Seal wanted between the lid and the rim of an outdoor electrical box: IP54, −20 to +40 °C, lid opened perhaps twice a year.

The rim is a flat steel frame, 510 × 560 mm outside and 467 × 517 mm inside. The lid above it is thin folded sheet, 1.5 mm thick, pulled down by ten M4 screws. At each screw a round spacer, 8 mm across and 4 mm high, sets the distance between rim and lid. From the centre, the spacers stand at x = ±246 with y = −210, 0 and 210, and at x = ±120 with y = ±271 mm.

The spacers are loose and easily lost when the lid comes off over a box full of live parts, so please do something about that. We need 100 a year plus spares.

Thin sheet can't press a hard rubber evenly between screws, so the seal has to be soft: closed-cell EPDM foam, which takes up hardly any water and stays supple in frost.

The spacers fix the gap at 4 mm. Foam 6 mm thick is squeezed by a third, enough to follow small waves in lid and rim without bowing the lid much. The spacers also keep anyone from crushing it flat.

The outline copies the rim, 510 × 560 outside and 467 × 517 inside, so it uses the full 21.5 mm of seat and is easy to line up by eye. It is one closed ring, with no joint to leak.

The ten holes are 7.7 mm for the 8 mm spacers. The foam grips them, and they come away with the gasket and can't drop into the box. Laser cutting from sheet needs no die, which suits 100 a year.

The part in build123d (millimetres):

```python
"""Lid gasket. Its holes are undersize, and keep the spacers."""

from build123d import *

ENDS = SIDES = (-1, 1)  # front, rear; left, right
THIN = 1.52
BOX = (470, 520, 130)
BOX_FLANGE = 20
GASKET_T = 6
LID_SPACER = (4.3, 8, 4)
LID_SCREWS = [*[(end * (BOX[0] / 2 + 11), y) for end in ENDS for y in (-210, 0, 210)], *[(x, side * (BOX[1] / 2 + 11)) for side in SIDES for x in (-120, 120)]]
BOX_INSIDE, BOX_RIM = [size - 2 * THIN for size in BOX[:2]], [size + 2 * BOX_FLANGE for size in BOX[:2]]
thickness = GASKET_T
d = LID_SPACER[1] - 0.3

with BuildPart() as frame:
    with BuildSketch():
        RectangleRounded(*BOX_RIM, 8)
        RectangleRounded(*BOX_INSIDE, 4, mode=Mode.SUBTRACT)
    extrude(amount=thickness)
    with Locations(LID_SCREWS):
        Hole(d / 2)

result = frame.part
```
